Background: in a small quadcopter this deck closes the clamp over the four arms and carries the electronics. Positions in mm from the centre line and the midpoint between front and rear motors, nose toward -y.

- Outer arm screws, M3 from below, must find a thread here at (±36.1, -83.2) and (±35.7, 8.2). Users undo them to change arms.
- Inner arm screws pass through to posts above at (±15.2, -81.0) and (±15.2, -12.3), and locate the arms.
- Boards stand on four M3 screws at (±15.25, -56.75) and (±15.25, -26.25). These must stay put when the nuts on top are turned, as another plate hides their heads.
- M3 screws from below hold the tail posts at (±14.5, 62.5) and a transmitter at (±10, 25) and (±10, 45).
- A 2.5 mm cable tie holds the power leads at (±6.8, -73.3).
- Each motor lifts up to 25 N. Yearly need: 2,000.

Eight screws need a thread in a thin plate, and four of those threads are used again when arms are changed. Steel press nuts wear better than tapped aluminium, so the plate has eight 4.2 mm holes for their knurls. That also picks the alloy: 6061-T6 is soft enough for a knurl to broach. The sheet is 3 mm, routed, tumbled and anodised.

The inner arm holes are 3.1 mm because they locate; the tail and transmitter holes are 3.2 mm. Two slots, 4.5 x 2 mm, pass the cable tie, so a pull on the power leads ends in the plate and not in the solder.

The outline follows the work: lobes out to the outer arm screws, 45 mm of width under the boards, and a narrower tail. Three diamond windows on the centre line, clear of all the screws, take out weight.

CAD program (CadQuery, mm):

```python
"""Middle plate."""

import math
import cadquery as cq

PLATE_T = 3
FRONT_MOTOR, FRONT_SWEEP, FRONT_BOLTS = (143.5, -94.5), -6, (108, 129)
REAR_MOTOR, REAR_SWEEP, REAR_BOLTS = (122, 94.5), 45, (122, 151)
M3_CLEAR = 3.2
M3_CLOSE = 3.1
PRESS_NUT_HOLE = 4.2
TAIL_POST = (14.5, 62.5)
STACK_Y, STACK_PITCH = -41.5, 30.5  # standard 30.5 x 30.5 M3 board pattern
VTX_Y, VTX_PITCH = 35, 20  # standard 20 x 20 pattern
TIE_X = 6.8
TIE_Y = -73.3
TIE_W = 2.5
TIE_T = 1


def along_arm(motor, sweep, inward):
    return motor[0] - inward * math.cos(math.radians(sweep)), motor[1] - inward * math.sin(math.radians(sweep))


def pairs(*points):
    return [(side * x, y) for x, y in points for side in (-1, 1)]


def square(pitch, y=0):
    return pairs((pitch / 2, y - pitch / 2), (pitch / 2, y + pitch / 2))


OUTER_BOLTS = pairs(along_arm(FRONT_MOTOR, FRONT_SWEEP, FRONT_BOLTS[0]), along_arm(REAR_MOTOR, REAR_SWEEP, REAR_BOLTS[0]))
INNER_BOLTS = pairs(along_arm(FRONT_MOTOR, FRONT_SWEEP, FRONT_BOLTS[1]), along_arm(REAR_MOTOR, REAR_SWEEP, REAR_BOLTS[1]))
STACK_BOLTS = square(STACK_PITCH, STACK_Y)


def outline(corners):
    """A closed wire from corners (x, y, radius)."""
    wire = cq.Workplane("XY")
    for i, (x, y, r) in enumerate(corners):
        before, after = corners[i - 1], corners[(i + 1) % len(corners)]
        at = cq.Vector(x, y)
        a = (cq.Vector(*before[:2]) - at).normalized()
        b = (cq.Vector(*after[:2]) - at).normalized()
        half = a.getAngle(b) / 2
        start, end = at + a * (r / math.tan(half)), at + b * (r / math.tan(half))
        middle = at + (a + b).normalized() * (r / math.sin(half) - r)
        wire = wire.lineTo(start.x, start.y) if i else wire.moveTo(start.x, start.y)
        wire = wire.threePointArc((middle.x, middle.y), (end.x, end.y))
    return wire.close()


def both_sides(half):
    """The corners of a shape that is symmetric about x = 0, from those of its left half."""
    return [*half, *((-x, y, r) for x, y, r in reversed(half) if x)]


plate = outline(both_sides([(9, -88, 6), (41.5, -89.5, 5.5), (42, -78, 5), (22.5, -64, 12), (22.5, -14, 12), (43, 8.5, 4.8), (36, 15.5, 4.8),
                            (18.5, 5, 6), (18.5, 28, 20), (21, 42, 30), (19, 67, 5), (9, 67, 4), (0, 62, 8)])).extrude(PLATE_T)

for y, long in ((STACK_Y, 12), (VTX_Y, 8), (-12, 6)):  # lightening windows
    plate = plate.cut(outline(both_sides([(0, y - long, 2), (0.8 * long, y, 2), (0, y + long, 2)])).extrude(PLATE_T))

holes = (
    cq.Workplane("XY")
    .pushPoints(OUTER_BOLTS + STACK_BOLTS)
    .circle(PRESS_NUT_HOLE / 2)
    .pushPoints(INNER_BOLTS)
    .circle(M3_CLOSE / 2)
    .pushPoints(pairs(TAIL_POST) + square(VTX_PITCH, VTX_Y))
    .circle(M3_CLEAR / 2)
    .pushPoints(pairs((TIE_X, TIE_Y)))
    .slot2D(TIE_W + 2 * TIE_T, 2 * TIE_T, 90)
    .extrude(PLATE_T)
)

result = plate.cut(holes)
```
